- The plate is the moving half of a zero mark, read by eye against a fixed tick 3 mm wide. One design is to serve two joints of a robot.
- Datum at both places: midway between two M3 threads, 9 apart.
- Tool joint: the seat is the rim of a disc, reaching 5 to either side of the screw line. The fixed block starts 8.5 from that line, and its face lies 2 mm out from the seat.
- Base joint: the seat is a lug 18 wide. The fixed block starts 11 from the screw line.
- Both joints turn past their blocks, so the plate must not touch.
- Surroundings: oil mist, dust, wiping with solvent.
- Quantity: 800 a year.

The nearer block decides the length. With its marked edge 7.5 mm from the screw line, the plate passes the tool joint's block with 1 mm to spare and the base joint's with 3.5. Both gaps can be read across. The other edge is 4.5 mm from the line, which stays on the disc's rim.

The width is 18 mm, as the lug's. The mark is a half-round notch, 3 mm wide like the tick, so it can't wear off as print would. A thickness of 2 mm brings its face level with the tool joint's block.

The outline, notch and two 3.4 mm holes are all one laser cut in 304 sheet. Stainless steel needs no coating against oil or solvent, so the plate is only tumbled.

The model, in CadQuery:

```python
"""Zero plate."""

import cadquery as cq

CLEARANCE = {3: 3.4, 4: 4.5, 5: 5.5, 6: 6.6, 8: 9, 10: 11, 12: 13.5, 14: 15.5}
SHEET = 2
ZERO_WIDE = 18
ZERO_SCREWS = 9
TICK = 3

ZERO_SPOTS = [(-ZERO_SCREWS / 2, 0), (ZERO_SCREWS / 2, 0)]

plate = (
    cq.Workplane("XY")
    .box(ZERO_WIDE, 12, SHEET, centered=(True, True, False))
    .edges("|Z")
    .fillet(1)
    .translate((0, 1.5, 0))
)

result = (
    plate.faces(">Z")
    .workplane(origin=(0, 0, 0))
    .pushPoints(ZERO_SPOTS)
    .hole(CLEARANCE[3])
    .faces(">Z")
    .workplane(origin=(0, 0, 0))
    .pushPoints([(0, 7.5)])
    .hole(TICK)
)
```
